Design the hollow shaft that takes the wrist-bending drive of a robot from a drive tube to a mitre gear, while a second shaft turns inside it. All distances run back from the point where the gear axes cross. The gear has a 45 mm bore and lies between 38.5 and 58 mm, its 6 × 16 mm key centred at 49. Two 45 × 68 × 12 bearings start at 60 and 92 mm, and a lip seal runs on 45 mm from 108 to 116. The drive tube, bored 40 mm, slides on blind from behind as far as 196 mm, with a like key at 213. The inner shaft, 20 mm thick and 24 from 233 mm on, has 32 mm bearings, 7 wide, at 60 and 226 mm and a 32 mm seal from 233 to 240. Its own gear has a 30 mm hub, whose set screw at 54 mm must be reached from outside, through a tapped M5 hole in the outer gear's hub, opposite its keyway. Peak torque is 30 Nm at 3,400 rpm, with oil at the gears. Yearly need: 1,500.

Ground journals and two keyslots in a thin wall call for quenched and tempered 42CrMo4, turned and bored from both ends. A 52 mm shoulder between 72 and 92 mm locates both outer bearings. The outer seal needs a hard track: at 3,400 rpm the lip runs at 8 m/s on 45 mm, which asks for 55 HRC, and this steel as tempered has about 30. Before grinding, the shaft is therefore induction-hardened to 55 HRC from 107 to 117 mm, which covers the seal and stays clear of the bearing that ends at 104. Behind the seal the shaft steps down to 43 mm and then to just under 40 for the drive tube. Its tip tapers by 2.5 mm over 7, so that it finds the tube unseen.

The bore is 25 mm, which clears the inner shaft, and opens to 32 mm seats at both ends. At the front it widens to 34.4 mm round the other gear's 30 mm hub. This leaves only 1.8 mm under the front keyslot, the thinnest place that carries torque. The key's load there is modest: 30 Nm at 22.5 mm is 1.33 kN, or 38 MPa on a slot flank of 10 × 3.5 mm.

A 5.5 mm hole at 54 mm lets a key through to the inner set screw.

CAD program (CadQuery, mm):

```python
"""A5 quill."""

import cadquery as cq

CLEAR = {5: 5.5}
PLAY = 0.03
BEARING_FIT = 0.012
KEYS = {6: (6, 3.5, 2.8)}  # DIN 6885 by width: height, depth in shaft, depth in hub
KEY_WIDTH = 6
KEY_LENGTH = 16

FORK_REAR_X = -310
CROSS_X = -224
ROOT_FLANGE = (176, 10)  # diameter and thickness of the flange on the outer bearings' housing
MOUNTING, MITRE_SCREW_Z = 60, 54  # from a mitre pair's apex to its bearings, and to its set screws
LARGE_BEVEL = (36, 12, 38.5)
EDGE = 0.5


def slip(d):
    return d - 2 * PLAY


def journal(d):
    return d + BEARING_FIT


def housing_seat(d):
    return d - BEARING_FIT


ROOT_S, ROOT_PILOT = CROSS_X - FORK_REAR_X + ROOT_FLANGE[1], 20  # from the crossing of the gear axes back to the rear face of that flange, and the length of the housing's spigot behind it
ROOT_END = ROOT_S + ROOT_PILOT
START, END = LARGE_BEVEL[2], 240

gear_r, bearing_r, rear_r = slip(45) / 2, journal(45) / 2, slip(40) / 2
seat_r = housing_seat(32) / 2

# Induction-hardened to 55 HRC from 107 to 117 before grinding, as the track of the outer seal
outer = [
    (gear_r - EDGE, START), (gear_r, START + EDGE), (gear_r, MOUNTING - 2),
    (bearing_r, MOUNTING - 2), (bearing_r, MOUNTING + 12),
    (26 - EDGE, MOUNTING + 12), (26, MOUNTING + 12 + EDGE),
    (26, ROOT_S - 4 - EDGE), (26 - EDGE, ROOT_S - 4),
    (bearing_r, ROOT_S - 4), (bearing_r, ROOT_END + 2 - EDGE), (bearing_r - EDGE, ROOT_END + 2),
    (21.5, ROOT_END + 2), (21.5, 195 - EDGE), (21.5 - EDGE, 195),
    (rear_r, 195), (rear_r, END - 7), (rear_r - 2.5, END),
]
inner = [
    (17.2 + EDGE, START), (17.2, START + EDGE), (17.2, MOUNTING - 1),
    (seat_r + EDGE, MOUNTING - 1), (seat_r, MOUNTING - 1 + EDGE), (seat_r, MOUNTING + 7),
    (12.5 + EDGE, MOUNTING + 7), (12.5, MOUNTING + 7 + EDGE),
    (12.5, 226 - EDGE), (12.5 + EDGE, 226),
    (seat_r, 226), (seat_r, END - EDGE), (seat_r + EDGE, END),
]

quill = (
    cq.Workplane("XZ")
    .polyline(outer + inner[::-1])
    .close()
    .revolve(360, (0, 0, 0), (0, 1, 0))
)

height, depth, _ = KEYS[KEY_WIDTH]
for r, z in ((gear_r, 49), (rear_r, 213)):
    keyway = (
        cq.Workplane("YZ", origin=(r - depth, 0, z))
        .slot2D(KEY_LENGTH, KEY_WIDTH, 90)
        .extrude(height)
    )
    quill = quill.cut(keyway)

# the way to the inner mitre gear's set screw
screw_hole = (
    cq.Workplane("YZ", origin=(-22.5, 0, MITRE_SCREW_Z))
    .circle(CLEAR[5] / 2)
    .extrude(8)
)

result = quill.cut(screw_hole)
```
